Design the arm that holds one rotor of a spraying drone, with a leg and an atomizer on it. Distances run outward along its axis from a fixed zero in the hub.

- Two split clamps, 10 mm wide, grip it at 70 and 150. Each has a vertical M5 bolt through the axis. They stand between floor and deck, 62 apart, and are 78 wide; their bore will follow your section.
- Motor axis at 612. Its 44 mm wide plate lies on top, held by M4 screws at 557 and 667, 15 each side of centre. Four more screw heads, 7.6 across, hang under the plate on a 44 mm circle round the motor axis.
- Leg bracket underneath: M4 at 211 and 265.
- Atomizer hanger: M4 in both sides at 612, 2 above the axis.
- The motor's leads come down through a 13 mm hole in its plate, on the centre line at 577.
- A lamp sits underneath at 643; its lead needs a 5 mm hole there.

Inside go an 8 mm hose, the cables and a speed controller of 85 x 34 x 16 mm, screwed down at 404 and 476. The rotor lifts with 120 N. Spray, rain and rinsing reach it everywhere. We build 800 a year.

A closed section with flats suits this job: the motor plate needs a seat on top, the leg bracket one below, and the hanger two upright sides. I use an eight-sided 6063-T6 extrusion, 72 x 56 mm over all with a 1.2 mm wall, sawn to 611 mm, drilled in a jig and powder coated. One die serves every arm.

The moment peaks at the outer clamp bolt: 120 N x 462 mm = 55 N m. With the bolt holes taken out the stress is about 14 MPa, and the motor end rises only about half a millimetre.

The thin walls can't take bolt pull by themselves. The screws of the motor plate and the leg bracket go into aluminium frames, 8 mm thick and tapped M4, that stand in the bore at 211, 265, 557 and 667. At the clamps the upper holes are 9.1 mm, to let a spacer in, and the lower ones 6 mm, so that it stands on the lower wall. One side hole at the hanger is likewise larger than the other. These three larger holes leave their spacers only 0.1 mm of play, and powder coat takes 0.12 mm or more from a hole's diameter, so they must be plugged while the arm is coated. Four 8.5 mm holes in the top clear the heads of the motor's own screws.

The part in CadQuery (millimetres):

```python
"""Arm."""

import math
import cadquery as cq

MOTOR_R = 612  # puts the four motors on a 990 mm square
POST_D = 8
BLOCK_R = (70, 150)
SLEEVE_D = 9
SLEEVE_WALL = 1.5
WALL_PLAY = 0.1  # sleeves and cross post slide through one wall and stand on the other, which their screws clamp
ARM_W, ARM_H, ARM_TOP, ARM_SIDE = 72, 56, 46, 20  # over all, and its flats
ARM_WALL, ARM_CORNER = 1.2, 3
ARM_START = 60
FRAME_T = 8
FRAME_PITCH = 110
FRAME_SCREW = 15
PHASE_R, PHASE_HOLE = 35, 13  # the phases drop into the arm inboard of the motor's axis
HOSE_R, HOSE_HOLE, WIRE_R, WIRE_HOLE = 598, 12, 615, 12  # a lead's plug passes its hole before the split grommet goes in
TIP_LAMP_R = 643
LAMP_HOLE = 5
ESC_R = 440
ESC_SCREWS = (-36, 36)
BASE_PCD = 44
LEG_R = 250
BRACKET_SCREWS = (-39, 15)
HANGER_SCREW_Z = 2
CLEAR = {2: 2.4, 3: 3.4, 4: 4.5, 5: 5.5, 6: 6.4}
SLEEVE_BORE = SLEEVE_D - 2 * SLEEVE_WALL
FRAME_R = (MOTOR_R - FRAME_PITCH / 2, MOTOR_R + FRAME_PITCH / 2)
ARM_END = FRAME_R[1] + FRAME_T / 2
QUARTERS = ((1, -1), (1, 1), (-1, 1), (-1, -1))


def four(x, y):
    return [(sx * x, sy * y) for sx, sy in QUARTERS]


BASE_SCREWS = four(BASE_PCD / 2 / math.sqrt(2), BASE_PCD / 2 / math.sqrt(2))


def arm_section():
    """The corners of the arm's eight-sided outline."""
    x, y = ARM_W / 2, ARM_SIDE / 2
    half = [(ARM_TOP / 2, -ARM_H / 2), (x, -y), (x, y), (ARM_TOP / 2, ARM_H / 2)]
    return half + [(-x, -y) for x, y in half]


def arm_holes():
    """Diameter, mouth and inward direction of every hole in an arm."""
    top = [(SLEEVE_D + WALL_PLAY, r, 0) for r in BLOCK_R] + [(PHASE_HOLE, MOTOR_R - PHASE_R, 0)]
    top += [(CLEAR[4], r, s * FRAME_SCREW) for r in FRAME_R for s in (-1, 1)]
    top += [(8.5, MOTOR_R + x, y) for x, y in BASE_SCREWS]  # take the heads of the motor's screws
    bottom = [(SLEEVE_BORE, r) for r in BLOCK_R] + [(CLEAR[4], LEG_R + x) for x in BRACKET_SCREWS] + [(CLEAR[3], ESC_R + x) for x in ESC_SCREWS]
    bottom += [(HOSE_HOLE, HOSE_R), (WIRE_HOLE, WIRE_R), (LAMP_HOLE, TIP_LAMP_R)]
    return ([(d, (r, y, ARM_H / 2), (0, 0, -1)) for d, r, y in top] + [(d, (r, 0, -ARM_H / 2), (0, 0, 1)) for d, r in bottom]
            + [(d, (MOTOR_R, s * ARM_W / 2, HANGER_SCREW_Z), (0, -s, 0)) for d, s in ((CLEAR[4], -1), (POST_D + WALL_PLAY, 1))])


arm = (
    cq.Workplane("YZ")
    .workplane(offset=ARM_START)
    .polyline(arm_section())
    .close()
    .extrude(ARM_END - ARM_START)
    .edges("|X")
    .fillet(ARM_CORNER)
    .faces("<X or >X")
    .shell(-ARM_WALL)
)
for d, at, way in arm_holes():
    arm = arm.cut(cq.Workplane(cq.Plane(origin=at, normal=way)).circle(d / 2).extrude(2 * ARM_WALL, both=True))

result = arm
```
